A sprayer's boom slides up and down on two legs, 55 mm square, inside mast tubes with a 62 mm bore. Near its foot each leg has a plastic wear puck on all four faces: a head 30 mm across and 2 mm thick, on a 16 mm peg that is pressed into the leg. The bores vary with rolling and zinc, so something under each head must take up the difference at assembly. With the leg's face as datum, the nominal gap is 3.5 mm. Side forces reach about 2 kN on one puck. Eight places per machine make 320 a year, wet and never greased.

Of the 3.5 mm gap the head fills 2 mm. A 1 mm shim leaves 0.5 mm a side, enough to slide through a tube that isn't perfectly straight. If a bore comes out tight the shim is left out, and for a wide one the same outline is cut from thicker sheet.

It is a flat ring of 30 mm, the size of the head, so the plastic is supported to its edge. The hole is 16.5 mm and slips over the peg, which then keeps the ring in place. On the remaining 493 mm², 2 kN is 4 MPa. Steel doesn't creep under that, as a plastic shim might.

Pre-galvanised DX51D sheet needs no coating afterwards. The rings are laser cut; 320 a year don't pay for a punch.

CAD program (CadQuery, mm):

```python
"""Puck shim, drawn about the middle of its thickness: the leg's face lies at z = -PAD_SHIM_T / 2, the puck's head on the other side."""

import cadquery as cq

PAD_SHIM_T = 1
PUCK_D = 30
PUCK_PEG = 16

result = (
    cq.Workplane("XY")
    .circle(PUCK_D / 2)
    .circle((PUCK_PEG + 0.5) / 2)
    .extrude(PAD_SHIM_T / 2, both=True)
)
```
